The forearm of a bag-stacking robot is a closed steel box, nearly 2 m long. Two flat side plates exist already. This part closes the box along its lower half.

Datum: the elbow pivot. The wrist pivot is 1,500 mm forward and the tail pivot 300 mm back, on one line.
- The side plates' inner faces are 132 mm apart. At each pivot an 88 mm boss crosses the box, welded into a hole in both plates.
- Their lower edge follows a 60 mm radius round the wrist, runs straight to a point 77 mm below the elbow, then level to a 77 mm radius round the tail.
- Another part closes the upper half. The two meet on the pivots' line at both ends.
- Bending at the elbow reaches 3 kN m in a fast cycle, and the part is swung all day, so weight counts.
- Abrasive dust; 40 a year.

A single strip can follow the whole lower edge, so the box has no cross seam on its underside, where bending squeezes it most. I laser-cut it from 4 mm S355, 132 mm wide, to drop between the side plates with its outer face flush with their edges. Two long corner welds then close the box.

The edge needs little forming: a quarter turn rolled at each end, to 60 and 77 mm outside, and a kink of less than 1° under the elbow. Rolling and one light fold need no special tool, which suits 40 a year.

With side plates of the same thickness, and their holes for the boss taken off, the box's section modulus at the elbow is about 103 cm³. So 3 kN m gives 29 MPa, which leaves room for welds that are loaded in every cycle. The strip weighs about 8 kg.

Both ends stop on the pivots' line, where the box's outer face is upright and bending stress is lowest. That is a good place for the butt welds.

The part in CadQuery (millimetres):

```python
"""Forearm belly."""

import math
import cadquery as cq


def polar(length, angle):
    return cq.Vector(length * math.cos(math.radians(angle)), length * math.sin(math.radians(angle)))


def heading(line):
    return math.degrees(math.atan2(line.y, line.x)) % 360


FOREARM = 1500
FOREARM_TAIL = 300
ARM_HALF, ARM_T, ARM_R, NOSE_R, NOSE_TAPER = 70, 4, 77, 60, 1300


def lobes(*circles):
    """The outline drawn taut round circles (x, y, radius), taken anticlockwise; radius 0 is a corner."""
    leaves = []
    for (x0, y0, r0), (x1, y1, r1) in zip(circles, circles[1:] + circles[:1]):
        line = cq.Vector(x1 - x0, y1 - y0)
        leaves.append(heading(line) - math.degrees(math.acos((r0 - r1) / line.Length)))
    x, y, r = circles[0]
    start = cq.Vector(x, y) + polar(r, leaves[-1])
    outline = cq.Workplane("XY").moveTo(start.x, start.y)
    for k, (x, y, r) in enumerate(circles):
        x1, y1, r1 = circles[(k + 1) % len(circles)]
        if r:
            middle = leaves[k - 1] + (leaves[k] - leaves[k - 1]) % 360 / 2
            outline = outline.threePointArc(
                (cq.Vector(x, y) + polar(r, middle)).toTuple()[:2],
                (cq.Vector(x, y) + polar(r, leaves[k])).toTuple()[:2],
            )
        end = cq.Vector(x1, y1) + polar(r1, leaves[k])
        outline = outline.lineTo(end.x, end.y)
    return outline.close()


def forearm_outline(inset=0):
    kink = 2 * ARM_T  # outside radius of the folds
    return lobes(
        (-FOREARM, 0, NOSE_R - inset),
        (0, kink - ARM_R, kink - inset),
        (FOREARM_TAIL, 0, ARM_R - inset),
        (-NOSE_TAPER, ARM_R - kink, kink - inset),
    )


# the half below y = 0
belly_side = cq.Workplane("XZ").rect(4 * FOREARM, 4 * ARM_HALF).extrude(2 * ARM_R)

strip = (
    forearm_outline()
    .extrude(ARM_HALF - ARM_T, both=True)
    .cut(forearm_outline(ARM_T).extrude(ARM_HALF, both=True))
    .intersect(belly_side)
)

result = strip
```
